A push on the robot's face or on the back of its head would flex the thin plastic half there. Each half needs a prop near its lower edge, down to the head's foot.

All positions are from the centre of the ball, toward the half in question. The shell's inside radius is 202 mm. Its M3 screw points at the centre, 36 degrees from straight down. A 0.5 mm washer lies between shell and prop. The foot is a flat disc of 85 mm radius, its top 169.5 mm below the centre, with M4 threads at 56 and 74 mm from the axis.

Design for 60 N square on the shell at the screw. The screw goes in from outside, when the head is closed. The space is damp at worst. 24 a year.

With the head closed, nobody can hold a nut, so the prop itself must have the thread. In 3 mm steel an M3 thread gets six turns.

The shape is a strip with a single bend. One leg lies on the foot under two M4 screws, which stop it turning. Beyond the disc it turns up by 36 degrees, so its end lies square to the shell's screw. That end sits at 201.45 mm radius and leaves room for the washer.

A push on the shell lifts the strip off the disc, so it bends about the outer M4 screw, 44 mm inward of the shell's screw. The 60 N gives 2.4 N·m there, and the 15.5 mm of width left beside the hole sees about 100 MPa. Mild steel takes that easily and stays stiff, which is the point of a prop.

It is laser-cut, folded and tapped, with zinc plating against damp. The same piece serves front and back.

CAD program (CadQuery, mm):

```python
"""Head stay. Props a half of the head against a push from the front or the back; about the head's centre, toward -y."""

import math
import cadquery as cq

CLEAR = {2: 2.4, 3: 3.4, 4: 4.5, 5: 5.5, 6: 6.6, 8: 9, 10: 11}  # clearance holes
BAND_T = 3
BAND_END = 46
BAND_SCREWS_X = (56, 74)
STAY_R, STAY_W, STAY_TAB, STAY_ANGLE = 201.45, 20, 9, 36
FOOT_T = 10
FOOT_DROP = 179.5


def sin(angle):
    return math.sin(math.radians(angle))


def cos(angle):
    return math.cos(math.radians(angle))


STAY_SCREW = cq.Vector(0, -sin(STAY_ANGLE), -cos(STAY_ANGLE))  # from the head's centre toward the chin

floor = FOOT_T - FOOT_DROP
seat = cq.Vector(-sin(STAY_ANGLE), -cos(STAY_ANGLE)) * STAY_R
along = cq.Vector(-cos(STAY_ANGLE), sin(STAY_ANGLE))
inward = cq.Vector(sin(STAY_ANGLE), cos(STAY_ANGLE))

tip = seat + along * STAY_TAB
outer = seat + along * ((floor - seat.y) / along.y)
inner = outer + cq.Vector(BAND_T * math.tan(math.radians(STAY_ANGLE / 2)), BAND_T)

stay = (
    cq.Workplane("YZ")
    .polyline([tip, outer, (-BAND_END, floor), (-BAND_END, floor + BAND_T), inner, tip + inward * BAND_T])
    .close()
    .extrude(STAY_W / 2, both=True)
)

# radius is the inside of each bend
for corner, r in ((inner, BAND_T), (outer, 2 * BAND_T)):
    stay = stay.edges("|X").edges(cq.selectors.NearestToPointSelector((0, corner.x, corner.y))).fillet(r)

stay_hole = (
    cq.Workplane(cq.Plane(origin=STAY_SCREW * STAY_R, xDir=(1, 0, 0), normal=STAY_SCREW * -1))
    .circle(3 / 2)
    .extrude(BAND_T)
)
band_holes = (
    cq.Workplane("XY", origin=(0, 0, floor))
    .pushPoints([(0, -y) for y in BAND_SCREWS_X])
    .circle(CLEAR[4] / 2)
    .extrude(BAND_T)
)

result = stay.cut(stay_hole).cut(band_holes)
```
